A lifting chain turns round an idler sprocket at the top of a hollow mast. This part holds the idler and lets a fitter tension the chain from above.

All sizes are from the idler's axis, which lies crosswise.
- Idler: inner ring 16 bore and 18.3 wide. The chain on it reaches a radius of 36.4 and is 15 wide.
- Mast cap: 8 mm thick, underside 68 above the axis. It has two 9 mm holes, 8 in front of and behind the axis, and two M6 threads 9 to either side.
- A lifted part comes to 43 below the axis.
- Load: the chain pulls with up to 1,200 N on each side of the idler, 2,400 N downward in all.
- The tension must stay as set under vibration.
- Dry indoor air; 200 a year.

The chain's pull has to pass from a short axle up into two screws, so a fork in one piece is the direct answer. It is sawn from 30 mm square S235 bar, 77 mm long, and zinc-plated. A welded fork would need its two holes lined up afterwards.

The milled slot is 18.5 mm wide, which leaves the inner ring 0.2 mm. Its root lies 39 mm above the axis; the chain clears it by 2.6 mm, and its rounded corners by 1.1 mm. Each cheek is 5.75 mm thick. Beside the 16 mm pin, 2,400 / (2 x 5.75 x 14) = 15 N/mm².

The pin is a press fit in both cheeks. The fork ends 18 mm below the axis, well short of the lifted part.

Two M8 threads in the solid top take screws through the cap, which pull the fork up. The top stands 9 mm below the cap, and that is the travel for tensioning. The cap's two M6 screws press on the flat top beside the threads and lock the setting.

CAD program (build123d, mm):

```python
"""Idler fork."""

from build123d import *

PIN_FIT = 0.03
IDLER_BORE = 16
FORK, FORK_SLOT, FORK_BELOW, FORK_ROOT, FORK_ABOVE, FORK_SCREWS = 30, 18.5, 18, 39, 59, (-8, 8)
HUNG = (Align.CENTER, Align.CENTER, Align.MAX)


def level(z):
    return Plane.XY.offset(z)


def drill(plane, spots, d, depth):
    with Locations(plane), Locations(*spots):
        Cylinder(d / 2, depth, align=HUNG, mode=Mode.SUBTRACT)


def block(x, y, z, mode=Mode.ADD):
    """A box between two values of each coordinate."""
    with Locations((min(x), min(y), min(z))):
        Box(abs(x[1] - x[0]), abs(y[1] - y[0]), abs(z[1] - z[0]), align=Align.MIN, mode=mode)


def rounded(plane, wide, long, corner, amount, at=(0, 0), mode=Mode.ADD):
    """Extrudes a rectangle with round corners."""
    with BuildSketch(plane) as outline:
        with Locations(at):
            RectangleRounded(wide, long, corner)
    extrude(outline.sketch, amount=amount, mode=mode)


half = (-FORK / 2, FORK / 2)
with BuildPart() as fork:
    block(half, half, (-FORK_BELOW, FORK_ABOVE))
    rounded(Plane.XZ.offset(-FORK), FORK_SLOT, 100, 4.5, 2 * FORK, (0, FORK_ROOT - 50), Mode.SUBTRACT)
    drill(Plane.YZ.offset(FORK / 2), [(0, 0)], IDLER_BORE - PIN_FIT, FORK)
    drill(level(FORK_ABOVE), [(0, y) for y in FORK_SCREWS], 8, FORK_ABOVE - FORK_ROOT + 1)

result = fork.part
```
